- Seals the lid of a dust box that is opened every week by hand.
- Datum: centre of the box's opening, on its welded steel face.
- Opening: 140 mm wide, 122 mm high, corners of 12 mm. The filter is drawn out through it, so the seal may not overhang.
- Lid: flat steel, 180 x 146 mm, 3 mm thick, corners of 4 mm.
- Four M4 studs at x = ±79, y = ±63 mm. Each has a foot 9 mm in diameter and 1 mm high on the box's face.
- The lid is pulled down by knurled nuts, finger tight.
- Inside: air with silicon dust, up to 100 mbar under the room; 15 to 35 °C.
- 120 a year, plus spares.

Finger-tight nuts give little force, and a welded face is never quite flat. Both call for a soft, thick seal. It is closed-cell EPDM foam, 4 mm thick, which the nuts press to about 2.8 mm. The 1.2 mm of squeeze takes up the unevenness, and closed cells keep air from leaking through the foam itself.

Die cutting makes it in one stroke from sheet, with no joint at the corners.

The outline follows the lid, and the window matches the opening, so nothing hangs in the filter's way. That leaves a band 20 mm wide at the sides and 12 mm at top and bottom.

The four holes are 9 mm, not 4: they fit round the studs' feet, so the foam lies flat on the steel and the feet vanish in its thickness.

Suction helps: at 100 mbar the room presses the lid on with 10 kPa x 0.017 m² = 170 N.

The model, in build123d:

```python
"""Dust box gasket."""

from build123d import *

UP = (0, 0, 1)
RIGHT = (1, 0, 0)
BACK = (0, 1, 0)
LOW = (Align.CENTER, Align.CENTER, Align.MIN)
CUT = Mode.SUBTRACT
SIDES = (1, -1)
BOX_W = 180
BOX_WINDOW = (140, 122)
GASKET_T = 4
LID_HOLES = (158, 126)
LID = (BOX_W, 146)
LID_R = 4
BOX_WINDOW_R = 12


def at(origin, z=UP, x=None):
    """The place whose z axis points along z."""
    return Plane(origin, x or (BACK if abs(z[0]) == 1 else RIGHT), z).location


def grid(size, z=0, x=0, y=0):
    """The four corners of a rectangular pattern."""
    return [(x + a * size[0] / 2, y + b * size[1] / 2, z) for a in SIDES for b in SIDES]


def bosses(points, d, length, way=UP, mode=Mode.ADD):
    with Locations(*[at(p, way) for p in points]):
        Cylinder(d / 2, length, align=LOW, mode=mode)


def holes(points, d, depth, way=UP):
    bosses(points, d, depth, way, CUT)


def slab(w, h, r, t, place=Location(), mode=Mode.ADD):
    """A plate or pocket with round corners, from its place along z."""
    with BuildSketch(Plane(place)) as outline:
        RectangleRounded(w, h, r)
    extrude(outline.sketch, t, mode=mode)


WELD_STUD_SEAT = 9

with BuildPart() as gasket:
    slab(*LID, LID_R, GASKET_T)
    slab(*BOX_WINDOW, BOX_WINDOW_R, GASKET_T, mode=CUT)
    holes(grid(LID_HOLES), WELD_STUD_SEAT, GASKET_T)

result = gasket.part
```
